The plastic handle of a drive caddy needs a metal path from the caddy's frame to the caddy above. This part provides it from under the handle's roof.

Datum: the roof's underside, on a line of four 1.6 mm plastic studs spaced 12.2 mm; x runs back. The roof is 1.2 mm thick. It has eight slots, 3.6 mm wide, from x 3.75 to 11.85, centred 3.05 mm either side of each stud. The handle's face wall is 2.2 mm ahead of the studs, and its side walls are 4.85 mm beyond the end studs.

The upper caddy offers a flat metal land 2.1 mm above the datum, from x 6.2 to 9.7. It slides over the contacts from front to back and back again, so nothing may snag. The frame offers four pips, in line with the studs, with their faces at x 10.3 and centred 4.3 mm below the datum.

Each upper contact should press with roughly 1 N. Indoor air, 500 swaps, 100,000 a year.

Twelve contacts in one piece call for a stamped comb: 0.15 mm stainless spring steel 301, pierced and blanked in a progressive die, then formed with the burr inside the arches.

A flat spine with four 1.8 mm holes drops over the studs. From it run eight fingers, each 3.3 mm wide and arched through its slot to stand 1.3 mm above the roof. The land presses each down about 0.4 mm. As a plain cantilever that gives 0.5 N if the finger bends from the studs and 2.4 N if it bends from the spine's edge, so about 1 N is likely and must be tested.

Each finger's free toe lies under the roof behind the slot, where a sliding caddy cannot catch it.

Four tongues, 2.2 mm wide, turn down between the fingers to the pips. Bent square to the spine, they would only just touch and give no contact force, and at 1.3 to 1.7 mm per newton a slight set would barely help. So they are bent by only 70°, which sets them 1.5 mm toward the frame, measured at the pips' height, and the pips press them back. That gives 0.9 N if a tongue bends from the studs and 1.2 N if it bends from the spine's edge.

The model, in CadQuery:

```python
"""Finger spring. Each finger is a cantilever from the staked spine; its toe lies under the handle's roof, where it cannot snag.

The line of studs is at x = -18.2 with its middle at y = -0.7, and the roof's underside is at z = 6.9."""

from math import copysign, cos, radians, tan
import cadquery as cq

FRONT = -22
FACE_T = 1.6
BACK = FRONT + FACE_T
AIR_Y = -0.7
CEILING = 6.9
FOIL, FOIL_R, FINGERS, FINGER_PITCH, FINGER_W = 0.15, 0.6, 8, 6.1, 3.3
ARCH_X, ARCH_SPAN, ARCH_R, RAMP, FOOT = -10.4, 7.8, 4.1, 58, 1.2
FINGER_Y = [AIR_Y + (k - (FINGERS - 1) / 2) * FINGER_PITCH for k in range(FINGERS)]
SPINE_X, SPINE_W, SPINE_Z = (BACK + 0.2, -15), FINGER_Y[-1] - FINGER_Y[0] + FINGER_W, CEILING - FOIL / 2
STAKE_X = -18.2
STAKE_D = 1.6
STAKE_PLAY = 0.2
TONGUE_X, TONGUE_W, TONGUE_L, TONGUE_Y = -8, 2.2, 5.6, [y + FINGER_PITCH / 2 for y in FINGER_Y[::2]]
ROOT, TOE = ARCH_X - ARCH_SPAN / 2, ARCH_X + ARCH_SPAN / 2
FINGER_PATH = [(STAKE_X, SPINE_Z), (ROOT, SPINE_Z), (ARCH_X, SPINE_Z + ARCH_SPAN / 2 * tan(radians(RAMP))), (TOE, SPINE_Z), (TOE + FOOT, SPINE_Z)]
FINGER_RADII = FOIL_R, ARCH_R, FOIL_R
# The pips' faces touch a square tongue at TONGUE_X; the free tongues slant past them by the set, measured at the pips' height
PIP_Z, TONGUE_SET = 2.6, 1.5
TONGUE_PATH = [(STAKE_X, SPINE_Z), (TONGUE_X, SPINE_Z), (TONGUE_X + TONGUE_SET * TONGUE_L / (SPINE_Z - PIP_Z), SPINE_Z - TONGUE_L)]


def beside(point, direction, offset):
    """The point moved by the offset to the left of the direction."""
    return point.x - direction.y * offset, point.y + direction.x * offset


def strip(path, radii, thickness):
    """The section of a strip that is bent along the path, with these inside radii."""
    path = [cq.Vector(*p) for p in path]
    legs = [(b - a).normalized() for a, b in zip(path, path[1:])]
    half = thickness / 2

    def bends(offset):
        """Start, middle and end of each bend's arc on one side of the strip."""
        arcs = []
        for corner, before, after, radius in zip(path[1:], legs, legs[1:], radii):
            r = radius + half
            angle = before.getAngle(after) / 2
            setback = r * tan(angle)
            inward = (after - before).normalized()
            turn = copysign(1, before.cross(after).z)
            middle = corner + inward * (r / cos(angle) - r + turn * offset)
            arcs.append((
                beside(corner - before * setback, before, offset),
                (middle.x, middle.y),
                beside(corner + after * setback, after, offset),
            ))
        return arcs

    section = cq.Workplane("XZ").moveTo(*beside(path[0], legs[0], half))
    for start, middle, end in bends(half):
        section = section.lineTo(*start).threePointArc(middle, end)
    section = section.lineTo(*beside(path[-1], legs[-1], half)).lineTo(*beside(path[-1], legs[-1], -half))
    for start, middle, end in reversed(bends(-half)):
        section = section.lineTo(*end).threePointArc(middle, start)
    return section.lineTo(*beside(path[0], legs[0], -half)).close()


finger = strip(FINGER_PATH, FINGER_RADII, FOIL).extrude(FINGER_W / 2, both=True)
tongue = strip(TONGUE_PATH, [FOIL_R], FOIL).extrude(TONGUE_W / 2, both=True)
spring = cq.Workplane("XY", origin=(sum(SPINE_X) / 2, AIR_Y, SPINE_Z)).box(SPINE_X[1] - SPINE_X[0], SPINE_W, FOIL)

for y in FINGER_Y:
    spring = spring.union(finger.translate((0, y, 0)))
for y in TONGUE_Y:
    spring = spring.union(tongue.translate((0, y, 0)))

stakes = (
    cq.Workplane("XY", origin=(0, 0, CEILING))
    .pushPoints([(STAKE_X, y) for y in TONGUE_Y])
    .circle((STAKE_D + STAKE_PLAY) / 2)
    .extrude(-FOIL)
)

result = spring.cut(stakes)
```
